A palm-sized folding quadcopter needs its top cover. Datum: the middle of four arm pivots; x starboard, y forward, z up, in mm.

1. It sits on a chassis at z −2.4, half width 19.8, and is held by 1.4 mm screws into 4.4 diameter posts, tops z 2.8, at ±25.5/−30.8 and ±25/31.2.
2. Arms 8.4 wide at the root and 4.5 thick swing round the posts: starboard rear 95° to −35°, front −85° to 45°, port mirrored. The cover stops them at both ends against 10 N, 25 from the pivot. At the open end a chassis lug beside each post, 3.2 to 4.85 to the side of the pivot and with its top at z −1.1, meets the arm's lower half and shares the load; the cover must clear it.
3. A battery 26.9 wide, top z 1.4, slides in from the tail and must not lift. A key on it, 1 wide and 0.7 high, passes at x 9.4.
4. It keeps down a circuit board, top z 3.3, by tabs that reach from x ±12.2 to ±14.5, at y 7.5 and −25.5.
5. Openings: button 5 diameter at y 6; nose lamps 3 diameter at x ±8.8, z −0.3; tail lens 12.2 x 1.8, underside z 1.65.
6. A 4 mm foam pad fits between board and roof.
7. 200,000 a year.

At 200,000 a year I mould it in ABS, 1 mm thick, and let every side opening run down to the seam. The arm ways, lamp arches, battery mouth and lens notch then all come off a straight core.

The roof rises in facets to z 8.4, which leaves 4.1 mm above the board for the pad. Four ears reach out over the pivots. In each, a 6.2 mm boss takes the post's end and leaves 1 mm of wall under the screw head. The ear's wall is the folded stop. For the open stop, 250 N mm at a lever under 4 mm is too much for a thin skin, so a solid block hangs beside the boss. It ends 0.15 mm above the chassis lug, which takes the arm's lower half, and the ear's wall is notched to let the lug in.

Runners with ramped ends hang from the roof to 0.2 mm above the battery, and short ribs stop 0.05 mm above the board's tabs. Eight gill slots pierce the slopes of the roof straight upward, so they need no slide either.

The part in CadQuery (millimetres):

```python
"""Upper shell."""

import math
import cadquery as cq

WALL, THIN_WALL = 1, 0.95
DRAFT, SHUT_OFF = 1, 3
PLAY = 0.15  # a side, where mouldings slide on each other
SIDES = (1, -1)
CROWN_Z = 8.4
SEAM_Z = -2.4  # upper shell on lower frame
REAR_PIVOT = (25.5, -30.8)
FRONT_PIVOT = (25, 31.2)
REAR_FOLDED, FRONT_FOLDED = 95, -85  # headings of the starboard arms, from +X toward +Y
FOLD = 130
ARM_ROOT, ARM_NECK = (1.8, 4.2), (21.5, 2.9)  # along the arm, half width
POST_D, POST_TOP = 4.4, 2.8
EAR_R, EAR_SPREAD, EAR_REACH, EAR_CHAMFER = 5, 4.5, 17, 0.9
REAR_EAR, FRONT_EAR = -36, 34  # headings
EAR_TOP_Z = 4.6
EAR_BOSS_D = 6.2
STOP_BLOCK = [(ARM_ROOT[0] - 0.02, -3.2, 0), (0.6, -3.65, 0), (-1, -3.65, 0), (-1, -4.5, 0), (ARM_ROOT[0] - 0.02, -4.4, 0)]
STOP_LUG, STOP_LUG_Z = [*STOP_BLOCK[:3], (-1, -4.85, 0), (0.6, -4.85, 0), (STOP_BLOCK[0][0], -4.55, 0)], -1.1
WAIST_X, NOSE_Y = 16.6, 39
SHOULDERS = [(13.4, NOSE_Y, 1.5), (19.8, 33.4, 0), (19.8, 15.2, 1), (WAIST_X, 11.5, 0), (WAIST_X, -18.5, 0), (19.4, -24, 0), (19.4, -33.5, 0), (16.4, -36.4, 0), (12.8, -38.6, 2)]
SKIRT_Z = 2.2
SKIRT_LEAN = 0.25
NOSE_LOBE = [(11.8, 37.2, 0), (15.3, 36.4, 0), (15.1, 39.7, 1), (11.8, 39.7, 0.5)]
TAIL_BAND = [(13.7, -38.45, 0), (15.7, -37.2, 0), (15.3, -36.4, 0), (13.7, -37.4, 0)]
DECK_Z = 5.1
DECK = [(10.4, 36.2, 2.5), (15.2, 31, 0), (15.8, 16, 2), (15.2, 11, 0), (15.2, -17, 0), (15.6, -24, 0), (15.2, -31.6, 0), (13.4, -34.8, 0), (10.2, -36.8, 2.5)]
CANOPY_Z, CANOPY_BEVEL = 7.7, 2
CANOPY = [(6, 22.5, 3), (8.8, 19, 0), (10.8, 12, 4), (11.3, 7, 0), (11.6, -11, 0), (11.4, -19, 0), (10.6, -26.5, 0), (9, -30, 0), (6, -32, 3)]
BONNET = (([(5.5, 37.4, 1.5), (7.5, 19, 1)], 3.6), ([(4.2, 34.6, 1.2), (6.4, 19, 1)], 5.9), ([(3.4, 22.5, 1), (4.2, 19, 1)], 8))
BROW = ([(12.4, -35, 0), (12.4, -39.2, 1.5), (6.5, -40.4, 0)], [(9.4, -35, 0), (9.4, -37, 1.5), (5.5, -37.8, 0)])
BROW_TOP_Z = 4.9
GILL_SIZE, GILL_X, GILL_YS = (2.6, 1), 13.2, (-12, -9.5, -7, -4.5)
BAY_X = 13.6
BAY_TOP_Z = 1.6
BAY_RIB_YS = (-15, -8, 7.5)
RAMP = (2.5, 0.9)
RUNNER_X, RUNNER_YS = 12.5, ((-39.5, -29), (-17, -13.2), (19.5, 24))
KEY_X = 9.4
KEY_HEIGHT = 0.7
BOARD_THICKNESS = 0.8
FLIGHT_Z = 2.5
FLIGHT_TOP_Z = FLIGHT_Z + BOARD_THICKNESS
FLIGHT_TAB_HALF = 1.5
FLIGHT_TAB_YS = (BAY_RIB_YS[2], -25.5)
CLEAR_D = 1.6
WELL_D = 3.1
EAR_SCREW_Z = POST_TOP + WALL
BUTTON_Y = 6
BUTTON_D = 5
LAMP_X = 8.8
LAMP_Z = -0.3
LAMP_D = 3
TAIL_LENS_X = 6.1
TAIL_LENS_HEIGHT = 1.8
CORNERS = [
    ((s * pivot[0], pivot[1]), 90 + s * (ear - 90), 90 + s * (folded - 90), s * hand)
    for pivot, ear, folded, hand in ((REAR_PIVOT, REAR_EAR, REAR_FOLDED, 1), (FRONT_PIVOT, FRONT_EAR, FRONT_FOLDED, -1))
    for s in SIDES
]
PIVOTS = [corner[0] for corner in CORNERS]


def plan(corners, z, inset=0):
    """A level outline through corners (x, y, radius), drawn in by inset."""
    points = [cq.Vector(x, y, z) for x, y, _ in corners]
    turn = math.copysign(1, sum(a.cross(b).z for a, b in zip(points, points[1:] + points[:1])))
    runs = []
    for k, (_, _, radius) in enumerate(corners):
        before, after = (points[k] - points[k - 1]).normalized(), (points[(k + 1) % len(points)] - points[k]).normalized()
        corner = points[k] + cq.Vector(0, 0, turn).cross(before + after) * (inset / (1 + before.dot(after)))
        if radius:
            radius = max(radius - math.copysign(1, turn * before.cross(after).z) * inset, 0.2)
            half = before.getAngle(after) / 2
            reach, bulge = radius * math.tan(half), radius / math.cos(half) - radius
            runs.append([corner - before * reach, corner + (after - before).normalized() * bulge, corner + after * reach])
        else:
            runs.append([corner])
    edges = []
    for run, following in zip(runs, runs[1:] + runs[:1]):
        edges += [cq.Edge.makeThreePointArc(*run)] if len(run) == 3 else []
        edges.append(cq.Edge.makeLine(run[-1], following[0]))
    return cq.Wire.assembleEdges(edges)


def loft(sections):
    return cq.Solid.makeLoft(sections, True)


def both(half):
    return [*half, *((-x, y, r) for x, y, r in reversed(half))]


def oblong(x0, x1, y0, y1, r=0):
    return [(x0, y0, r), (x1, y0, r), (x1, y1, r), (x0, y1, r)]


def on_side(corners, side):
    return [(side * x, y, r) for x, y, r in corners]


def turned(corners, origin, heading, hand=1):
    """Corners given along and across a heading, laid out from origin."""
    c, s = math.cos(math.radians(heading)), math.sin(math.radians(heading))
    return [(origin[0] + u * c - hand * v * s, origin[1] + u * s + hand * v * c, r) for u, v, r in corners]


def lean(height, angle=DRAFT):
    return abs(height) * math.tan(math.radians(angle))


def drafted(corners, z0, z1, angle=DRAFT, inset=0):
    """Two sections for a loft that narrows from z0 to z1."""
    return [plan(corners, z0, inset), plan(corners, z1, inset + lean(z1 - z0, angle))]


def upright(corners, z0, z1):
    return drafted(corners, z0, z1, 0)


def round_drafted(at, d, z0, z1, angle=DRAFT):
    """Two circles for a boss or a cored hole that narrows from z0 to z1."""
    return [cq.Wire.makeCircle(r, cq.Vector(*at, z), cq.Vector(0, 0, 1)) for r, z in ((d / 2, z0), (d / 2 - lean(z1 - z0, angle), z1))]


def ear_plan(pivot, heading, z, inset=0, reach=EAR_REACH):
    r, spread = EAR_R - inset, math.radians(EAR_SPREAD)
    u, v = r * math.sin(spread), r * math.cos(spread)
    root = v + (reach + u) * math.tan(spread)
    a, tip, b, c, d = [cq.Vector(x, y, z) for x, y, _ in turned([(u, -v, 0), (r, 0, 0), (u, v, 0), (-reach, root, 0), (-reach, -root, 0)], pivot, heading)]
    return cq.Wire.assembleEdges([cq.Edge.makeThreePointArc(a, tip, b), cq.Edge.makeLine(b, c), cq.Edge.makeLine(c, d), cq.Edge.makeLine(d, a)])


def shell_sections(depth=0):
    """The skin of the upper shell, or a face that lies depth inside it."""
    return [
        plan(both(SHOULDERS), SEAM_Z - depth, depth),
        plan(both(SHOULDERS), SKIRT_Z - 0.55 * depth, SKIRT_LEAN + depth),
        plan(both(DECK), DECK_Z - 0.9 * depth, 0.8 * depth),
        plan(both(CANOPY), CANOPY_Z - depth, 0.5 * depth),
        plan(both(CANOPY), CROWN_Z - depth, CANOPY_BEVEL + 0.3 * depth),
    ]


def upper_ear_sections(pivot, heading, depth=0):
    side = lean(EAR_TOP_Z - SEAM_Z)
    levels = ((SEAM_Z - depth, depth), (EAR_TOP_Z - EAR_CHAMFER - 0.7 * depth, side + depth), (EAR_TOP_Z - 1.15 * depth, side + EAR_CHAMFER + 0.55 * depth))
    return [ear_plan(pivot, heading, z, inset, EAR_REACH - depth) for z, inset in levels]


def arm_way_sections(pivot, folded, hand):
    """The room that an arm sweeps; its two ends are the stops."""
    opened = turned([(ARM_ROOT[0], -1, 0), (ARM_ROOT[0], -8, 0), (12, -8, 0), (12, 12, 0)], pivot, folded - hand * FOLD, hand)
    flank = turned([(*ARM_NECK, 0), (*ARM_ROOT, 0)], pivot, folded, hand)
    return [plan(opened + flank, SEAM_Z - 1, -0.02 - lean(2 * SEAM_Z - 1, SHUT_OFF)), plan(opened + flank, -SEAM_Z, -0.02)]


def lug_notch_sections(pivot, folded, hand):
    """Room in an ear's wall, and under its stop block, for the chassis's stop lug."""
    notch = turned(oblong(STOP_LUG[2][0] - PLAY, ARM_ROOT[0] + 1, -6, -3), pivot, folded - hand * FOLD, hand)
    return drafted(notch, SEAM_Z - 1, STOP_LUG_Z + PLAY, SHUT_OFF, -lean(STOP_LUG_Z + PLAY - SEAM_Z + 1, SHUT_OFF))


def bay_mouth_sections():
    return [plan(oblong(-BAY_X, BAY_X, -45, -32), z, -lean(z - BAY_TOP_Z)) for z in (SEAM_Z - 1, BAY_TOP_Z)]


def lamp_arch(side):
    """The window of a head lamp, open to the seam."""
    r, foot = LAMP_D / 2 + PLAY, SEAM_Z - 1
    arch = plan([(-r - 0.1, foot, 0), (r + 0.1, foot, 0), (r, LAMP_Z + r, r - 0.1), (-r, LAMP_Z + r, r - 0.1)], 0)
    return arch.moved(cq.Location(cq.Plane((side * LAMP_X, NOSE_Y + 1, 0), (1, 0, 0), (0, -1, 0))))


TAIL_NOTCH, TAIL_NOTCH_Z = oblong(-TAIL_LENS_X - 0.05, TAIL_LENS_X + 0.05, -43, -35.8), BAY_TOP_Z + TAIL_LENS_HEIGHT + 0.1
KEY_NOTCH = oblong(KEY_X - 0.85, KEY_X + 0.85, -43, -34)


def roof_ribs():
    """Runners that keep the battery down, and ribs that keep the flight board's tabs on their posts."""
    length, rise = RAMP
    ribs = []
    for side in SIDES:
        for y0, y1 in RUNNER_YS:
            levels = ((BAY_TOP_Z, y0 + length, 0), (BAY_TOP_Z + rise, y0, 0.01), (CROWN_Z, y0 - 0.07, 0.07))
            ribs.append(loft([plan(on_side(oblong(RUNNER_X - grow, RUNNER_X + THIN_WALL + grow, start, y1 + grow), side), z) for z, start, grow in levels]))
        for y in FLIGHT_TAB_YS:
            rib = oblong(RUNNER_X, RUNNER_X + THIN_WALL, y - FLIGHT_TAB_HALF, y + FLIGHT_TAB_HALF)
            ribs.append(loft(drafted(on_side(rib, side), FLIGHT_TOP_Z + 0.05, CROWN_Z, -DRAFT)))
    return cq.Workplane(obj=cq.Compound.makeCompound(ribs)).intersect(loft(shell_sections(WALL / 2)))


shell = cq.Workplane(obj=loft(shell_sections()))
shell = shell.union(loft([plan(both(half), z) for half, z in BONNET]))
shell = shell.union(loft([plan(both(BROW[0]), BAY_TOP_Z), plan(both(BROW[1]), BROW_TOP_Z)]))
for pivot, heading, _, _ in CORNERS:
    shell = shell.union(loft(upper_ear_sections(pivot, heading)))
for side in SIDES:
    shell = shell.union(loft([*drafted(on_side(NOSE_LOBE, side), SEAM_Z, SKIRT_Z - 1.2, 2), plan(on_side(NOSE_LOBE, side), SKIRT_Z - 0.4, 0.9)]))
    shell = shell.union(loft(drafted(on_side(TAIL_BAND, side), SEAM_Z, SKIRT_Z - 0.2, 2)))
shell = shell.cut(loft(shell_sections(WALL)))
for pivot, heading, folded, hand in CORNERS:
    shell = shell.cut(loft(upper_ear_sections(pivot, heading, WALL)))
    shell = shell.cut(loft(arm_way_sections(pivot, folded, hand)))

# Each ear's boss takes the end of its post and sinks the screw; beside it hangs the arm's stop
for pivot in PIVOTS:
    shell = shell.union(loft(round_drafted(pivot, EAR_BOSS_D, EAR_TOP_Z - WALL / 2, -SEAM_Z)))
    shell = shell.cut(loft(round_drafted(pivot, POST_D + 0.4, -SEAM_Z, POST_TOP, 25)))
for pivot, _, folded, hand in CORNERS:
    opened = folded - hand * FOLD
    shell = shell.union(loft(drafted(turned(STOP_BLOCK, pivot, opened, hand), -SEAM_Z, SEAM_Z + 0.1, 0.6)))
    shell = shell.union(loft(upright(turned([(1.3, -2.3, 0), (-1, -2.3, 0), *STOP_BLOCK[3:], STOP_BLOCK[0]], pivot, opened, hand), -SEAM_Z, EAR_TOP_Z - EAR_CHAMFER)))
    shell = shell.cut(loft(lug_notch_sections(pivot, folded, hand)))
shell = (
    shell.copyWorkplane(cq.Workplane("XY", origin=(0, 0, EAR_TOP_Z)))
    .pushPoints(PIVOTS)
    .cboreHole(CLEAR_D, WELL_D, EAR_TOP_Z - EAR_SCREW_Z, 3)
)

# Battery mouth with the notch for the pack's key, lamp windows, gills and button hole
shell = shell.cut(loft(bay_mouth_sections()))
shell = shell.union(roof_ribs())
shell = shell.cut(loft(drafted(KEY_NOTCH, BAY_TOP_Z - 0.5, BAY_TOP_Z + KEY_HEIGHT, SHUT_OFF)))
shell = shell.cut(loft(upright(TAIL_NOTCH, BAY_TOP_Z - 1, TAIL_NOTCH_Z)))
for side in SIDES:
    shell = shell.cut(cq.Solid.extrudeLinear(lamp_arch(side), [], cq.Vector(0, -3, 0)))
gills = (
    cq.Workplane("XY", origin=(0, 0, SKIRT_Z + 2))
    .pushPoints([(side * GILL_X, y) for side in SIDES for y in GILL_YS])
    .slot2D(*GILL_SIZE)
    .extrude(CROWN_Z)
)
shell = shell.cut(gills)
shell = (
    shell.copyWorkplane(cq.Workplane("XY", origin=(0, 0, CROWN_Z)))
    .pushPoints([(0, BUTTON_Y)])
    .cskHole(BUTTON_D + 2 * PLAY, BUTTON_D + 2 * PLAY + 0.5, 90, 2)
)

result = shell
```
